We need 400,000 propellers a year for a toy quadcopter: the ones that lift when turning anticlockwise, seen from above. They must be told at a glance from the clockwise ones.

Take the motor's front face as zero, in mm. A plain round steel shaft, 0.8 across, stands 4 above it. The motor's nose, 2.2 across, stands 0.5 above it and must not be touched, or the rotor binds. The pod's opening round the hub ends at 0.9 and is 5.4 across at its narrowest. Neighbouring shafts are 50.9 away, with propellers of the same size. The craft's body rises to 4 at a distance of 24 from the shaft.

Each propeller carries 5.2 g in hover and should give about 9.5 g at 22,500 rpm, where the motor has 0.4 mN·m. It will hit walls and floors, and a parent must be able to change it without tools.

The neighbours set the diameter: 47.5 mm leaves 3.4 mm between discs. To clear the body, a 9.6 mm hub carries the blades about 7.2 mm above the motor's face.

The pitch falls from 22° near the hub to 9° near the tip, with a chord of up to 6.9 mm, chosen to load the motor to its 0.4 mN·m at full speed. The thrust is an estimate to be tested.

Orange PP, injection moulded, marks the hand and bends in a crash. The blade is 0.8 mm thick with 0.3 mm edges. At 22,500 rpm each blade pulls outward with about 5 N, roughly 2 MPa at its root.

The bore is blind and 3.2 mm deep, so the shaft bottoms and the hub stops 0.3 mm above the nose. At 0.73 mm it is 0.07 mm tight. That stretches the PP by nearly 10%, so its lasting grip must be tested. A dimple on top sinks the gate's scar.

The part in CadQuery (millimetres):

```python
"""Orange propeller. z = 0 is the lower end of the hub, 0.8 above the motor's front face.

COLLAR_TOP, MOTOR_FACE and HUB_Z are heights above the ground that the craft stands on.
"""

import math
import cadquery as cq

TOP_WALL = 0.9
DRAFT = 1.5  # degrees
COLLAR_TOP = 23.3
SHAFT_OUT = 4
MOTOR_FACE = COLLAR_TOP - TOP_WALL  # the motor's front face, under the wall round the pod's opening
PROP_D = 47.5
HUB_Z, HUB_H = 23.2, 9.6
HUB_D, CAP_D, CAP_Z, CAP_EDGE = 3.8, 4.2, 5.1, 1.6
DIMPLE_D, DIMPLE_DEPTH = 0.9, 0.15
BORE_D = 0.73  # round, and 0.07 tight on the motor's standard 0.8 shaft
BORE_DEPTH = MOTOR_FACE + SHAFT_OUT - HUB_Z  # the shaft bottoms, so the hub can't be pushed onto the motor's nose
BLADE_Z = 6.4
BLADE_ROWS = [(0, 1.3, -1.3, 24), (4, 2.3, -2, 22), (9, 3.4, -2.8, 18), (14, 3.8, -3.1, 14), (18.5, 3.4, -2.8, 11), (22, 2.1, -1.9, 9), (25, 1.2, -1.2, 8)]
BLADE_T, BLADE_EDGE = 0.8, 0.3
AEROFOIL = [(-0.05, -0.4), (0, 0), (0.06, 0.65), (0.15, 0.95), (0.35, 1), (0.7, 0.95), (0.88, 0.7), (1, 0), (1.05, -0.4)]  # share of the chord, and of the thickness beyond the edge's
BLADE_HALF, BLADE_CAMBER = 4.5, 0.4


def lean(height, angle=DRAFT):
    """How far a drafted wall leans over this height."""
    return abs(height) * math.tan(math.radians(angle))


def turned(profile):
    """A profile of (radius, z), revolved about z."""
    return cq.Workplane("XZ").polyline(profile).close().revolve(360, (0, 0, 0), (0, 1, 0))


def camber(radius, pitch, y, hand):
    """A point on the middle line of a blade's section, y toward its leading edge. hand: 1 lifts when it turns anticlockwise, -1 clockwise."""
    return cq.Vector(radius, hand * y, BLADE_Z + y * math.tan(math.radians(pitch)) + BLADE_CAMBER * (0.3 - (y / BLADE_HALF) ** 2))


def blade(hand):
    """A twisted, cambered aerofoil, trimmed to the blade's outline."""
    shares = [share for share, _ in AEROFOIL]
    sections = []
    for radius, leading, trailing, pitch in BLADE_ROWS:
        middle = [camber(radius, pitch, leading + (trailing - leading) * share, hand) for share in shares]
        swell = BLADE_T - BLADE_EDGE if radius < PROP_D / 2 else 0
        halves = [cq.Vector(0, 0, (BLADE_EDGE + swell * full) / 2) for _, full in AEROFOIL]
        upper, lower = (cq.Edge.makeSpline([p + half * way for p, half in zip(middle, halves)], parameters=shares) for way in (1, -1))
        sections.append(
            cq.Wire.assembleEdges(
                [
                    upper,
                    cq.Edge.makeLine(upper.endPoint(), lower.endPoint()),
                    lower,
                    cq.Edge.makeLine(lower.startPoint(), upper.startPoint()),
                ]
            )
        )
    front, back = ([(row[0], hand * row[k]) for row in BLADE_ROWS[:-1]] for k in (1, 2))
    outline = (
        cq.Workplane("XY")
        .spline([*front, (PROP_D / 2, 0), *reversed(back)])
        .close()
        .extrude(HUB_H)
        .cut(cq.Workplane("XY").box(2 * BORE_D, HUB_H, 2 * HUB_H))  # the root starts inside the hub
    )
    return cq.Workplane(obj=cq.Solid.makeLoft(sections)).intersect(outline)


hand = 1

prop = (
    turned([(0, 0), (HUB_D / 2 - lean(CAP_Z), 0), (HUB_D / 2, CAP_Z - 0.2), (CAP_D / 2, CAP_Z), (CAP_D / 2, HUB_H), (0, HUB_H)])
    .faces(">Z")
    .edges()
    .fillet(CAP_EDGE)
)
one_blade = blade(hand)
prop = prop.union(one_blade).union(one_blade.rotate((0, 0, 0), (0, 0, 1), 180))

# bore, with its lead-in
prop = prop.cut(turned([(0, 0), (BORE_D / 2 + 0.25, 0), (BORE_D / 2, 0.4), (BORE_D / 2, BORE_DEPTH), (0, BORE_DEPTH)]))
# sinks the gate's scar
prop = prop.cut(turned([(0, HUB_H - DIMPLE_DEPTH), (DIMPLE_D / 2 - 0.05, HUB_H - DIMPLE_DEPTH), (DIMPLE_D / 2, HUB_H), (0, HUB_H)]))

result = prop
```
